Fitters need to read a motor's ratings and serial number after years of oil, wiping and knocks, so each of the 400 motors a year carries a label on its round rear housing, which is 56 mm in diameter. Two grooved pins of 1.6 mm, with 2.8 mm heads, enter the housing 29 mm from its rear face and 54 degrees apart. The label has to stay between 5.2 mm, where a row of screw holes ends, and the seam at 50 mm, and clear of a 3.2 mm screw hole at 44 mm, 14 degrees outside one of the pins. It must lie close to the surface because neighbouring motors stand only 65 mm away, centre to centre.

Metal outlasts a printed film under oil and wiping, and 5052-H32 rolls to a curve without cracking. I laser the blank with its two holes and roll it to a 28 mm inside radius, so it lies flat on the housing and adds only 0.5 mm.

A plain sheet would give a fitter nothing to read, so I engrave the ratings and each motor's serial number in the flat blank, about 0.1 mm deep and in characters at least 2 mm high. They keep to the 24 mm between the pins' heads, so none is covered, and 0.4 mm of metal is left beneath them. Square corners could cut a hand that wipes the housing, so all four are rounded to 2 mm, and all edges are deburred before the blank is rolled.

It is 40 mm long, from 9 to 49 mm, clear of both the screw holes and the seam. It wraps 62 degrees, about 30 mm of arc, which leaves 4 degrees beyond each pin: about 1 mm of metal outside the hole.

The holes are 1.8 mm for 1.6 mm pins. That takes up small errors in the rolling, and the heads still cover them.

The part in CadQuery (millimetres):

```python
"""Rating plate.

z = 0 is its rear edge, 9 mm from the housing's rear face; angles run from its end nearest the 3.2 mm screw hole.
The flat blank is engraved with the ratings and serial number, 0.1 mm deep, and deburred; neither is modelled.
"""

import cadquery as cq

BODY_D = 56
PLATE_L = 40
PLATE_T = 0.5
PLATE_ARC = 62
CORNER_R = 2
RIVET_CLEAR = 1.8
RIVET_ANGLES = (4, PLATE_ARC - 4)


plate = (
    cq.Workplane("XZ")
    .moveTo(BODY_D / 2, 0)
    .rect(PLATE_T, PLATE_L, centered=False)
    .revolve(PLATE_ARC, (0, 0, 0), (0, 1, 0))
)
# round corners spare the hand that wipes the housing; only their edges are as short as the sheet is thick
plate = plate.edges().filter(lambda edge: abs(edge.Length() - PLATE_T) < 0.01).fillet(CORNER_R)

rivet_hole = cq.Workplane("YZ", origin=(0, 0, PLATE_L / 2)).circle(RIVET_CLEAR / 2).extrude(BODY_D)
for angle in RIVET_ANGLES:
    plate = plate.cut(rivet_hole.rotate((0, 0, 0), (0, 0, 1), angle))

result = plate
```
